A raking arm swings on a 12 mm pin at the edge of a 6.35 mm aluminium turret plate, and this block carries the pin. The plate is 80 mm wide at that edge. The pin's axis is level, parallel to the edge, 12 mm beyond it and 12.7 mm above the plate's top. The arm's two side plates are 84 mm apart inside and swing through 73 degrees. An air cylinder loads the arm with 880 N, square to the pin and nearly level, 66.5 mm to one side of the middle; the scoop adds 75 N at the middle. Everything runs wet with grit and without grease. 100 are needed a year.

The cylinder's push is off-centre, so it twists the block on the plate as well as shoving it. Screws in clearance holes would slip. Two 8 mm dowels, 60 mm apart, take it instead: 880 x 96.5 / 60 plus half of the scoop's push is about 1,450 N on the one beside the cylinder, or 29 MPa in the 6.35 mm plate. Two M6 threads between them only clamp.

The block is sawn from 44.45 x 25.4 mm flat bar. The height puts the pin 12.7 mm up, and the width reaches from beyond the plate's edge to 20 mm over it, where dowels and screws sit. It is 81.2 mm long, which leaves 1.4 mm at each end for a bush's flange and play. The 14 mm bore is reamed right through, so the polymer bushes at both ends line up.

CAD program (OpenSCAD, mm):

```openscad
// Shoulder block. The origin is on the pin's axis, midway along it: x runs in over the plate, y up, z along the pin.

$fn = 96;

LEAD_IN = 0.5;  // chamfer of bushes and of the seats of bushes and dowels
PIN_12_BUSH = 14;
BUSH_FLANGE = 1;
SIDE_PLAY = 0.4;
SHOULDER_BLOCK = [44.45, 25.4];
SHOULDER_SCREWS = [[22, -16], [22, 16]];
DOWEL_D = 8;
SHOULDER_DOWELS = [[22, -30], [22, 30]];
ARM_INSIDE = 42;

SHOULDER_HALF = ARM_INSIDE - BUSH_FLANGE - SIDE_PLAY;

eps = 0.01;

// Drawn in x and z, facing down to the plate.
module side() {
    rotate([90, 0, 0]) children();
}

module holes(spots, d, depth) {
    for (spot = spots)
        translate(spot) cylinder(d = d, h = 2 * depth, center = true);
}

// Reamed bores that reach half to each side of the plane, with a lead-in at both mouths.
module seats(spots, d, half) {
    for (spot = spots)
        translate(spot)
            rotate_extrude()
                polygon([
                    [0, -half - eps],
                    [d / 2 + LEAD_IN, -half - eps],
                    [d / 2 + LEAD_IN, -half],
                    [d / 2, -half + LEAD_IN],
                    [d / 2, half - LEAD_IN],
                    [d / 2 + LEAD_IN, half],
                    [d / 2 + LEAD_IN, half + eps],
                    [0, half + eps]
                ]);
}

// Bar stock along z, its middle at x, y.
module block(section, half, x, y) {
    translate([x, y, 0])
        cube([section[0], section[1], 2 * half], center = true);
}

difference() {
    block(SHOULDER_BLOCK, SHOULDER_HALF, (SHOULDER_BLOCK[0] - SHOULDER_BLOCK[1]) / 2, 0);
    seats([[0, 0]], PIN_12_BUSH, SHOULDER_HALF);
    side() seats(SHOULDER_DOWELS, DOWEL_D, SHOULDER_BLOCK[1] / 2);
    side() holes(SHOULDER_SCREWS, 6, SHOULDER_BLOCK[1]);
}
```
